- Carries a slit valve's gate in vacuum, slides 55 mm, then rocks 1.4 degrees to press the gate on its seat.
- Datum: the rocking axis, where it crosses the rod's axis.
- Ahead, gate: 59 mm high, centred at 168 mm. Its back is 5 mm behind the rod's axis, with M6 threads at 156 and 180 mm.
- Seat's land: 13 mm in front of the axis, from 108 mm outward when shut.
- Flange bore 38.6 mm and a wiper of 36.1 mm bore: they pass over the rod up to 95 mm ahead.
- Behind, bellows ring: bore 35.05 mm with a 0.5 mm chamfer, from 7 to 12.9 mm, holding a 35 x 2 mm O-ring. Air pushes ring and rod together forward with 160 N.
- Socket: 35 mm bore, from 13 to 49 mm, with a 6 mm cross pin at 34 mm in the rocking plane. Another part comes within 52 mm.
- Peak load: 3.2 kN at the gate's centre. Bake: 150 °C.
- 400 a year.

Bending sizes this rod. At the socket's mouth the moment is 3.2 kN x 181 mm, and a 35 mm section takes it at 138 MPa. 304 bears that and suits vacuum and baking.

I turn it from 50.8 mm bar and mill the gate end. The shank is 36 mm, with a small cone at 7 mm down to the 34.98 mm tail; the bellows ring stops on it. The tail ends at 50.5 mm with a slim lead-in for the O-ring. The pin hole has wide countersunk mouths, so the O-ring slides over it uncut.

The gate sits on a tongue 40 mm wide and 10 mm thick, with 6.6 mm holes right through, so no blind hole traps gas. It thickens to 14 mm near its root. The corner under the root has a 1.5 mm radius. With its wall only 0.5 mm from the gate, a square-edged gate would ride on that radius and stand 0.4 mm off the tongue. So the tongue is 62 mm long, which puts the wall 2.5 mm from the gate. The radius then ends 1 mm short of the gate, and still 0.7 mm short when the screws' 0.3 mm play lets the gate sit closer to the wall.

Beside the seat's land the rod is cut back to 9 mm from its axis. Rocking brings that face to 12.4 mm, still clear of the land. The cut stops at 103 mm, so the wiper always meets a full round.

The model, in CadQuery:

```python
"""Valve rod."""

import cadquery as cq

CLEAR = {2.5: 2.7, 3: 3.4, 4: 4.5, 5: 5.5, 6: 6.6, 8: 9}
PRESS = 0.02
MOVING_X = 7
WEB_REAR = 49
ROOT_R = 1.524
ROD_L, TONGUE_T, TONGUE_TOP, TONGUE_CHAMFER = 198, 10, 15, 4
TONGUE_L, TONGUE_W, GATE_SCREW = 62, 40, (18, 42)  # takes a gate 59 high, clear of the root's radius, bolted from behind
HEAD_D, HEAD_L, HEAD_TOP, HEAD_STEP = 50.8, 72, 19, 50  # the tongue thickens toward its root
RELIEF_L, RELIEF_Z = 95, -9  # keeps the rod off the seat's land
ROD_D, TAIL_D, TAIL_LEAD, TAIL_CHAMFER = 36, 35, 1.5, 0.6
TAIL_FIT, TAIL_END, SHOULDER = TAIL_D - 0.02, WEB_REAR + TAIL_LEAD, (ROD_D - TAIL_D) / 2
ROD_PIN_X = 34
ROD_PIN_D = 6
PIN_MOUTH_D, PIN_MOUTH_ANGLE = 10, 120  # at the shank's height; lets the pin's hole pass the rod's O-ring unharmed
SIDES = (-1, 1)


def rounded_prism(corners):
    """A prism across the rod, from (x, z, radius) corners measured from the rod's front end."""
    prism = (
        cq.Workplane("XZ", origin=(-ROD_L, HEAD_D, 0))
        .polyline([(x, z) for x, z, _ in corners])
        .close()
        .extrude(2 * HEAD_D)
    )
    for x, z, r in corners:
        if r:
            prism = prism.edges(cq.selectors.NearestToPointSelector((x - ROD_L, 0, z))).fillet(r)
    return prism


shank, gate_face = HEAD_L - ROD_L, TONGUE_TOP - TONGUE_T
under = rounded_prism([(-1, -HEAD_D, 0), (RELIEF_L, -HEAD_D, 0), (RELIEF_L, RELIEF_Z, ROOT_R), (TONGUE_L, RELIEF_Z, 0), (TONGUE_L, gate_face, ROOT_R), (-1, gate_face, 0)])
back = rounded_prism([(0, TONGUE_TOP - TONGUE_CHAMFER, 0), (TONGUE_CHAMFER, TONGUE_TOP, 0), (HEAD_STEP, TONGUE_TOP, ROOT_R),
                      (HEAD_STEP, HEAD_TOP, 0), (HEAD_L, HEAD_TOP, 0), (HEAD_L, HEAD_D, 0), (0, HEAD_D, 0)])
cheeks = (
    cq.Workplane("XY", origin=(-ROD_L, 0, 0))
    .pushPoints([(0, s * TONGUE_W) for s in SIDES])
    .box(HEAD_L, TONGUE_W, HEAD_D, centered=(False, True, True))
)

rod = (
    cq.Workplane("XY")
    .polyline([(-ROD_L, 0), (TAIL_END, 0), (TAIL_END, TAIL_FIT / 2 - TAIL_CHAMFER), (WEB_REAR, TAIL_FIT / 2), (MOVING_X + SHOULDER, TAIL_FIT / 2),
               (MOVING_X, ROD_D / 2), (shank, ROD_D / 2), (shank, HEAD_D / 2), (-ROD_L, HEAD_D / 2)])
    .close()
    .revolve(360, (0, 0, 0), (1, 0, 0))
    .cut(cheeks)
    .cut(under)
    .cut(back)
)
rod = (
    rod.copyWorkplane(cq.Workplane("XY", origin=(-ROD_L, 0, TONGUE_TOP)))
    .pushPoints([(x, 0) for x in GATE_SCREW])
    .hole(CLEAR[6], TONGUE_T)
)
for t in SIDES:
    rod = (
        rod.copyWorkplane(cq.Workplane(cq.Plane((0, 0, t * ROD_D / 2), (1, 0, 0), (0, 0, t))))
        .pushPoints([(ROD_PIN_X, 0)])
        .cskHole(ROD_PIN_D - PRESS, PIN_MOUTH_D, PIN_MOUTH_ANGLE)
    )

result = rod
```
